This part joins the elbow motor of a palletizing robot to the elbow's housing, and rides at the end of the upper arm, so its mass counts.

Datum: the housing's outer face, on the axis. The housing is 280 mm across with a 236 mm H7 bore, and has eight M10 threads, 18 mm deep, on a 258 mm circle, the first at 22.5°. From the datum, 75 mm of the bore is free before the reducer begins.

The motor weighs 23 kg. Its flange is 176 mm square, its pilot 114.3 mm, with four M12 screws on a 200 mm circle at 45°. Its gear runs inside the reducer and must be centred within a few hundredths.

The bore is full of grease, which must not reach the motor's screws or the outside. New grease is pumped in at this end, with the motor in place. Yearly need: 150.

Centring comes first, so spigot and pilot seat are turned in one chucking. The spigot is turned to suit the measured bore, 0.02 under it. 6061-T6 keeps the elbow light, and the motor's torque is small for a disc of this size.

The plate is 15 thick, and the spigot goes 20 into the housing. The spigot is not only for guidance. M12 threads in aluminium want length, and these are 23 deep in holes of 28. With 35 of metal in all they stay blind, so no grease creeps up the screws.

A groove half-way along the spigot takes an O-ring of 3 mm cord, and a shallow recess round the pilot takes one of 1.5. The M8 grease port sits 103 from the axis. That is inside the housing's bore and 11 clear of the motor's side, so a nipple can be reached.

CAD program (CadQuery, mm):

```python
"""Elbow motor flange."""

import cadquery as cq

CENTRING = 0.02  # H7/h6; a motor flange is turned to suit its measured bore. Motor pilot, flange and reducer case together put an input gear 0.03 off its axis
ELBOW_FLANGE, ELBOW_SPIGOT = 15, 20
# AC servo motor 180 frame 400 V 4.5 kW 1500 rpm 28.6 N m, oil seal, thermal protector, 24 V brake 43 N m, 17-bit absolute encoder
MOTOR_PILOT, MOTOR_CIRCLE, MOTOR_SCREW = 114.3, 200, 12
# two-stage cycloidal reducer size 320, 150:1, 3130 N m at 15 rpm, 4360 at 5 rpm
REDUCER_SPIGOT, REDUCER_FLANGE, REDUCER_CASE_CIRCLE = 236, 280, 258
GROOVE_WIDE = 4.15
GROOVE_DEEP = 2.35
PILOT_RECESS = 6
PILOT_RECESS_DEEP = 1.15
PITCH = {8: 1.25, 10: 1.5, 12: 1.75}
TAP_DRILL = {8: 6.8, 10: 8.5, 12: 10.2}
CLEAR = {8: 9, 10: 11, 12: 13.5}

GREASE_PORTS = [(0, -103)]  # the nipple, beside a large motor
GREASE = 8
EDGE = 0.6
RECESS_EDGE = 0.4 * PILOT_RECESS_DEEP

HOUSING_D = REDUCER_FLANGE

spigot = (REDUCER_SPIGOT - CENTRING) / 2
rim = HOUSING_D / 2
groove = REDUCER_SPIGOT / 2 - GROOVE_DEEP
groove_from = -ELBOW_SPIGOT / 2 - GROOVE_WIDE / 2
groove_to = groove_from + GROOVE_WIDE

# The bore for the motor's pilot, and the recess for its O-ring.
pilot = MOTOR_PILOT / 2
recess = pilot + PILOT_RECESS / 2
recess_floor = ELBOW_FLANGE - PILOT_RECESS_DEEP

flange = (
    cq.Workplane("XZ")
    .polyline([
        (pilot + EDGE, -ELBOW_SPIGOT),
        (spigot - EDGE, -ELBOW_SPIGOT),
        (spigot, -ELBOW_SPIGOT + EDGE),
        (spigot, groove_from),
        (groove, groove_from),
        (groove, groove_to),
        (spigot, groove_to),
        (spigot, 0),
        (rim - EDGE, 0),
        (rim, EDGE),
        (rim, ELBOW_FLANGE - EDGE),
        (rim - EDGE, ELBOW_FLANGE),
        (recess + RECESS_EDGE, ELBOW_FLANGE),
        (recess, ELBOW_FLANGE - RECESS_EDGE),
        (recess, recess_floor),
        (pilot + EDGE, recess_floor),
        (pilot, recess_floor - EDGE),
        (pilot, -ELBOW_SPIGOT + EDGE),
    ])
    .close()
    .revolve(360, (0, 0, 0), (0, 1, 0))
)

# A motor flange's screws, its motor's threads, and its grease inlet.
flange = (
    flange.faces(">Z").workplane(origin=(0, 0, 0))
    .polarArray(REDUCER_CASE_CIRCLE / 2, 22.5, 360, 8)
    .hole(CLEAR[10])
)

thread_deep = 2 * MOTOR_SCREW - 1
for diameter, depth in (
    (MOTOR_SCREW, thread_deep),
    (TAP_DRILL[MOTOR_SCREW], thread_deep + 3 * PITCH[MOTOR_SCREW]),
):
    flange = (
        flange.faces(">Z").workplane(origin=(0, 0, 0))
        .polarArray(MOTOR_CIRCLE / 2, 45, 360, 4)
        .hole(diameter, depth)
    )

for diameter, depth in ((GREASE, 12), (TAP_DRILL[GREASE], None)):
    flange = (
        flange.faces(">Z").workplane(origin=(0, 0, 0))
        .pushPoints(GREASE_PORTS)
        .hole(diameter, depth)
    )

result = flange
```
